Seal between the lid and the walls of a steel tap-off box, for IP54. It sits under the lid, and 10,000 are needed a year.

Datum: the middle of the box, y rearward, heights below the lid's flat underside. The box measures 202 x 226 outside, in 1.5 mm sheet. Front and side walls end 6.5 below the lid. The rear wall ends only 2 below it between x = ±92, and 6.5 below outside that. The lid's rim has its inner faces at x = ±103.5 and y = ±116.5.

The lid hinges at y = 107, 52 below its underside, so at the rear it closes almost level, toward the wall's outer face. A bar under the lid ends at x = ±90.7. The lock's nut, 13 across flats and 4 high, lies against the lid's underside at x = 0, y = -101. Squeeze should be 25 to 30%. The lid is opened a few times a year.

The lid comes down on three walls but moves sideways onto the fourth, so one ring has to seal in two directions.

It is a single frame cut by a rule die from 9 mm foam, with no joints at the corners. At the front and sides the walls press 2.5 mm into it, which is 28%.

At the rear the strip is 4.9 wide and stands between the wall's outside and the lid's rim, 3.5 apart. The closing lid squeezes it by 1.4, or 29%, square to the wall. Foam laid on top of this wall would be wiped sideways at each closing.

The outside overhangs the box by 0.9 at the front and sides. The side strips are 10.5 wide and reach in to x = 91.4. That takes them 0.6 past the ends of the raised rear wall, so the corner stays shut, and still clears the bar by 0.7. The front strip is only 5 wide, because of the lock: the corners of its nut reach y = -108.5, up to 1.6 into a strip 7 wide. At 5 the inner edge lies at y = -108.9, which clears the nut by 0.4 and still reaches 2.6 inside the front wall.

The model, in build123d:

```python
"""Lid gasket. z = 0 is its lower face, and z points up; the top, at z = 9, lies against the lid's underside."""

from build123d import *

BOX_W = 202
BOX_L = 226
BOX_T = 1.5
LID_L = 236
GASKET_W = 10.5
GASKET_FRONT = 5  # clears the corners of the lock's nut
GASKET_REAR = 4.9
GASKET_LAP = 0.9
GASKET_T = 9


def outline(plane, points):
    """A flat outline; a third number rounds that corner."""
    if sum(a[0] * b[1] - b[0] * a[1] for a, b in zip(points, [*points[1:], points[0]])) < 0:
        points = points[::-1]
    with BuildSketch(plane) as blank:
        Polygon(*[p[:2] for p in points], align=None)
        for p in points:
            if len(p) == 3:
                fillet(blank.vertices().sort_by_distance((p[0], p[1], 0))[0], p[2])
    return blank.sketch


def mirrored(half):
    return [(-p[0], *p[1:]) for p in reversed(half)] + list(half)


# Above the hinge the lid moves level, so its rear rim presses the rear strip square onto the outside of the wall.
x, front, back = BOX_W / 2 + GASKET_LAP, -BOX_L / 2 - GASKET_LAP, LID_L / 2 - BOX_T
with BuildPart() as gasket:
    extrude(outline(Plane.XY, mirrored([(x, front, 2), (x, back, 2)])), GASKET_T)
    extrude(outline(Plane.XY, mirrored([(x - GASKET_W, front + GASKET_FRONT, 2), (x - GASKET_W, back - GASKET_REAR, 2)])), GASKET_T, mode=Mode.SUBTRACT)

result = gasket.part
```
